Inside our control cabinet a mounting plate carries the switchgear. It must stand off the cabinet's rear wall, and I need the support for its left and right edges.

The wall is 2 mm sheet, 1226 mm high inside. The plate is 2 mm thick, 1200 wide and 1100 high, centred on the wall. Its four 6.6 mm holes lie 570 mm to each side of the middle and 430 mm above and below it. It goes in from the front, fully wired, with M6 x 16 button-head screws, and nobody can reach behind it. Screws that hold the gear stick out about 2 mm at the back. Plate and gear weigh about 40 kg. One support each side makes 24 a year.

A square tube gives the stand-off and stiffens the thin wall in one piece. I choose 25 x 25 x 2.5 mm in S235, sawn to 1100 mm so that it backs the plate over its full height, and welded upright to the wall. The plate then stands 25 mm off, well clear of the 2 mm screw tails.

A 2.5 mm wall is too thin for an M6 thread. Each rail therefore has two 9 mm holes in its front face, 430 mm either side of the middle, for flush M6 blind rivet nuts. They are set from the front, and the plate lies flat over them. The screw reaches 14 mm into the tube, and the far wall begins at 22.5 mm, so nothing touches.

The 40 kg is shared by four screws, about 100 N each. Drilling only one wall leaves the welded side whole.

The part in CadQuery (millimetres):

```python
"""Backplate rail."""

import cadquery as cq

RIVET_NUT = {4: (6, 10), 5: (7, 12), 6: (9, 14)}  # hole and length of the flush blind rivet nuts in thin tube
BACKPLATE, BACKPLATE_SCREWS, BACK_RAIL = (1200, 1100), (1140, 860), (25, 25, 2.5)


def hollow(tube, length):
    """A cold-formed hollow section."""
    w, h, wall = tube
    outside = cq.Workplane("XY").box(w, h, length).edges("|Z").fillet(2 * wall)
    inside = cq.Workplane("XY").box(w - 2 * wall, h - 2 * wall, length).edges("|Z").fillet(wall)
    return outside.cut(inside)


w, h, wall = BACK_RAIL

rivet_nut_holes = (
    cq.Workplane("YZ", origin=(-w / 2, 0, 0))
    .rarray(1, BACKPLATE_SCREWS[1], 1, 2)
    .circle(RIVET_NUT[6][0] / 2)
    .extrude(wall + 1)
)

result = hollow(BACK_RAIL, BACKPLATE[1]).cut(rivet_nut_holes)
```
